In a robot pipette, the piston and the nozzle's seal must share one axis. A small bush does this where the nozzle screws up against the frame. Take z 0 at that joint, upward positive, in mm.

Above the joint the frame has a 6.0 reamed hole, 4.5 deep and open at the top. Below it the nozzle has a recess 7.0 across and 2 deep. A coil spring, 5.7 outside and 4.5 inside, pushes upward on the bush with 8.5 N; its top is at z −1.8.

The 3.5 mm ground steel piston slides through over 56 mm of travel, with a few newtons of drag and little side load. A clip on it comes down to z 6.9. Solvent vapour is present, and the rod carries only a thin film of grease. Quantity: 3,000 a year.

Three diameters have to run true to each other, so the bush is turned from acetal with shank, collar and bore cut in one chucking. Acetal also lets the steel rod slide on so thin a film.

The shank is 5.96 mm for the frame's hole, and the collar 6.92 mm for the nozzle's recess. The bore is 3.55 mm, leaving 0.05 mm on the piston over a guided length of 6 mm.

The collar is 1.8 mm thick. The spring holds it up against the frame, and it stays 0.2 mm short of the recess's floor, so the nozzle still seats on its own flange. The shank is 4.2 mm long and ends just below the frame's upper face, well clear of the clip. Chamfers of 0.3 mm at both ends help it into hole and recess.

The part in CadQuery (millimetres):

```python
"""Guide bush."""

import cadquery as cq

BUSH_D, BUSH_L, BUSH_COLLAR_D, BUSH_COLLAR_L, BUSH_BORE, BUSH_CHAMFER = 5.96, 4.2, 6.92, 1.8, 3.55, 0.3

collar = cq.Workplane("XY").circle(BUSH_COLLAR_D / 2).extrude(-BUSH_COLLAR_L)

bush = (
    cq.Workplane("XY")
    .circle(BUSH_D / 2)
    .extrude(BUSH_L)
    .union(collar)
    .edges("<Z or >Z")
    .chamfer(BUSH_CHAMFER)
    .faces(">Z")
    .workplane(origin=(0, 0, 0))
    .hole(BUSH_BORE)
)

result = bush
```
